- Stiffens the foot of a robot pedestal where a leg stands on the floor plate. Two are used on each of four legs, one on each outer face.
- Leg: 90 mm square steel tube with a 5 mm wall, welded to the floor plate at its foot. The gusset stands on the middle of its outer face.
- Floor plate: 12 mm steel, reaching 60 mm out from that face.
- The nearest floor anchor is 22 mm out from the face and 67 mm to the side of the gusset's middle; its washer is 30 mm across and needs a spanner.
- In the robot's hardest stop a leg pulls or presses with about 18 kN (14,800 N m over the 830 mm diagonal between legs).
- Dusty hall, hosed down at times.
- 8,000 a year.

The anchors hold the plate outside the legs, so an 18 kN pull bends the plate at the leg's foot. The gusset ties that overhang to the leg's face.

It's a flat 10 mm blank of S235, the same steel as its neighbours, so it welds without special care. Laser cutting gives the whole outline in one pass and needs no tool. It's painted with the finished pedestal.

It stands 50 mm out and 80 mm up, which leaves 10 mm of plate beyond its toe for the weld to run round. If two gussets took a leg's whole load at their toes, each would see 9 kN × 50 mm = 450 N m at the leg. With 72 mm of its height on the leg, 10 × 72² / 6 = 8,640 mm³, that is 52 MPa, low for S235. Toe and top end in 10 mm flats, because a sharp point would melt away under the arc. At 10 mm thick it stays well clear of the anchor and its spanner.

Its inner corner is cut off by 8 mm at 45°, because the leg's own weld lies there: a 5 mm fillet, to match the tube's wall, would hold a square corner up to 5 mm off the leg or the plate. The cut leaves a gap of 2 mm over the fillet, which the gusset's own welds close against water.

The model, in CadQuery:

```python
"""Gusset, drawn lying flat: X runs out from the leg's face, Y up from the floor plate, Z through the thickness."""

import cadquery as cq

GUSSET, GUSSET_T = [(8, 0), (50, 0), (50, 10), (10, 80), (0, 80), (0, 8)], 10  # the cut corner clears the leg's weld

result = cq.Workplane("XY").polyline(GUSSET).close().extrude(GUSSET_T)
```
